- Pivot for the end of a steel link in a robot's wrist; four in each arm, 400 a year.
- The link is 3 mm thick with a reamed 6 mm eye.
- An M4 button-head screw, head 7.6 mm across, goes through the pivot into a flat metal face. It has to be fully tight while the link still turns.
- Load: up to 550 N across the pivot when the drive stalls, in both directions.
- Motion: slow swings of up to 180°, indoors, with no regular oiling.
- Datum for lengths: the flat face that the screw goes into. A cover leaves the link and its pivot 4 mm above that face, without the screw's head.

The screw must clamp something other than the link, so the bush is a plain spacer that stands a little higher than the link is thick. At 3.3 mm against 3 it leaves 0.3 mm of end play under a tight screw.

The bore is 4.2 mm for the M4 screw. The outside is 5.96 mm, which gives 0.04 mm of running play in the eye. More would show as slack at the hand, since the load reverses.

Pressure is 550 / (6 × 3) = 31 MPa at stall. At this slow swing, phosphor bronze against steel stands that with a smear of grease from assembly. A hard steel bush would be more likely to gall on the link when dry.

It is turned and drilled from bar and faced to length. One end has a 0.2 mm chamfer, so that the eye slips over it.

CAD program (CadQuery, mm):

```python
"""Link bush."""

import cadquery as cq

BUSH_D, BUSH_BORE, BUSH_L, BUSH_PLAY, BUSH_CHAMFER = 6, 4.2, 3.3, 0.04, 0.2

result = (
    cq.Workplane("XY")
    .circle((BUSH_D - BUSH_PLAY) / 2)
    .extrude(BUSH_L)
    .faces(">Z")
    .chamfer(BUSH_CHAMFER)
    .faces(">Z")
    .workplane()
    .hole(BUSH_BORE)
)
```
